The turret of a robot arm must turn 180° each way and be stopped at 181°. A dog under the turret pushes this part along a rod until it folds a crash tube.

From the rod's axis and the middle of its length, in mm:
- Rod: 20 across, horizontal, square to the radius at the stop.
- Dog: 25 across, on a 200 radius about the turret's axis. At 180° its centre is at mid-length, 2 nearer the turret's axis than the rod. It hangs down to 21 above the rod's axis; the turret's underside is at 34.
- Limit dog: 24 across, on a 224 radius about the turret's axis, and hanging as low. It works a switch and must pass this part without touching it.
- Crash tubes: 32 across, round the rod, their near ends 49 either side of the middle.
- A milled wall stands 16.5 from the rod's axis, toward the turret's axis. The floor is 22 below.
- Load: 26 kN from the dog while a tube folds. The part must survive and be used again.
- It must not roll over on the rod.
- Quantity: 1,500 a year.

The dog has to reach the slider from either side, so the travel each way is half the dog, half the nose and 3.5 mm for the last degree. With a 22 mm nose that is 12.5 + 11 + 3.5 = 27 mm. The tubes leave 49 mm each side, so the body is 2 × (49 − 27) = 44 mm long.

Its 32 × 32 mm ends cover the whole end of a tube. The back clears the milled wall by 0.5 mm, so the slider can roll by only about 2° and the nose stays upright.

The nose is 18 mm deep and rises to 32 mm, 2 mm under the turret, which gives 11 mm of overlap with the dog. The force acts about 11 mm above its root: 26 kN × 11 / (18 × 22² / 6) ≈ 200 MPa. A 2 mm fillet eases the root. The nose's middle lies 4.5 mm from the rod's axis, toward the turret's, to let the limit dog pass: with the slider at the end of its travel the gap is 2.4 mm, or about 1 mm if the slider has rolled outward.

The slider is milled from 16MnCr5 and case-hardened against the dog's blows. The 20.25 mm bore is ground afterwards, to remove distortion.

CAD program (FreeCAD, mm):

```python
"""Stop slider."""

import FreeCAD as App
import Part
from FreeCAD import Vector

X = Vector(1, 0, 0)

SLIDER = (44, 32, 32)
SLIDER_BORE = 20.25
SLIDER_NOSE, SLIDER_NOSE_Y, SLIDER_NOSE_R = (22, 18, 16), -4.5, 2


def slider_nose():
    length, width, height = SLIDER_NOSE
    corner = Vector(-length / 2, SLIDER_NOSE_Y - width / 2, 0)
    nose = Part.makeBox(length, width, SLIDER[2] / 2 + height, corner)
    upright = [e for e in nose.Edges if e.BoundBox.ZLength > 1]
    return nose.makeFillet(SLIDER_NOSE_R, upright)


def blend(casting, body, radius):
    """Adds the nose to the casting, with a fillet where they meet."""
    union = casting.fuse(body).removeSplitter()
    foot = []
    for e in union.Edges:
        c = e.CenterOfMass
        if (abs(c.z - SLIDER[2] / 2) < 0.01
                and abs(c.x) < SLIDER_NOSE[0] / 2 + 0.01
                and abs(c.y - SLIDER_NOSE_Y) < SLIDER_NOSE[1] / 2 + 0.01):
            foot.append(e)
    return union.makeFillet(radius, foot)


slider = Part.makeBox(*SLIDER, Vector(-SLIDER[0] / 2, -SLIDER[1] / 2, -SLIDER[2] / 2))
slider = blend(slider, slider_nose(), SLIDER_NOSE_R)
bore = Part.makeCylinder(SLIDER_BORE / 2, SLIDER[0] + 1, Vector(-SLIDER[0] / 2 - 0.5, 0, 0), X)
slider = slider.cut(bore)

result = slider
Part.show(result)
```
